- Insulates one side of a servo motor's stator tooth from the coil wound on it, and that coil from its neighbour, which belongs to another phase.
- Section datum: motor axis, x along the tooth. The tooth's side lies at y = 4 from x = 29.6 to 41.5. The shoe flares from there at 55 degrees to y = 5; the yoke is flat at x = 41.5.
- The boundary to the next tooth is a line 15 degrees from the tooth's centreline.
- Stack length 65.8. Plastic caps at both ends leave 3 mm beside the tooth before the wire turns over.
- At least 3 mm of creepage from wire to iron at the ends; the drive supplies 400 V three-phase.
- About 140 °C, class F, later potted. Every tenth of a millimetre here is lost to copper.
- 288,000 a year.

Film takes the least room from the copper, so I cut 0.2 mm sheet on a steel-rule die and fold it hot. Plain PET would age too fast at 140 °C; faced with aramid it suits class F.

One strip does both jobs. It starts with a 2.8 mm lip along the shoe, which runs about 1.6 mm past the iron's corner. It then follows the tooth and the yoke, and turns back along the 15 degree boundary as a flap. The flap stays open while the tooth is wound and is folded over the finished coil, so neighbouring phases have two films between them. Its end is at radius 28.5, past the innermost turn.

The length is 65.8 + 2 x 3 = 71.8 mm. Over the end, the path from wire to iron is 3 mm plus the film's thickness, 3.2 in all. Folds have an outer radius of 0.4 so that the film doesn't crack.

The model, in build123d:

```python
"""Slot liner."""

import math
from build123d import *

TEETH = 12
LAYERS = 188
SHEET = 0.35
TOOTH_W = 8
YOKE_X = 41.5
SHOE_X = 29.6
SHOE_ANGLE = 55
LINER_T, LINER_LAP, LINER_LIP, FLAP_END, FLAP_AIR = 0.2, 3, 2.8, 28.5, 0.02  # lap and thickness give 3.2 of creepage from wire to iron
STACK_L = LAYERS * SHEET
TOOTH_PITCH = 360 / TEETH


def tan(degrees):
    return math.tan(math.radians(degrees))


def polar(r, degrees):
    return r * math.cos(math.radians(degrees)), r * math.sin(math.radians(degrees))


def liner_corners():
    """A liner's outside: along the shoe, the tooth and the yoke, and back over the wound coil as a flap that parts it from the next phase."""
    lip, slope = polar(LINER_LIP, 180 - SHOE_ANGLE), tan(TOOTH_PITCH / 2)
    flap = [(x, x * slope - FLAP_AIR) for x in (YOKE_X, polar(FLAP_END, TOOTH_PITCH / 2)[0])]
    return [(SHOE_X + lip[0], TOOTH_W / 2 + lip[1]), (SHOE_X, TOOTH_W / 2), (YOKE_X, TOOTH_W / 2), *flap]


with BuildPart() as part:
    with BuildSketch():
        with BuildLine():
            FilletPolyline(*liner_corners(), radius=2 * LINER_T)
            offset(amount=LINER_T, side=Side.LEFT)
        make_face()
    extrude(amount=STACK_L + 2 * LINER_LAP)

result = part.part
```
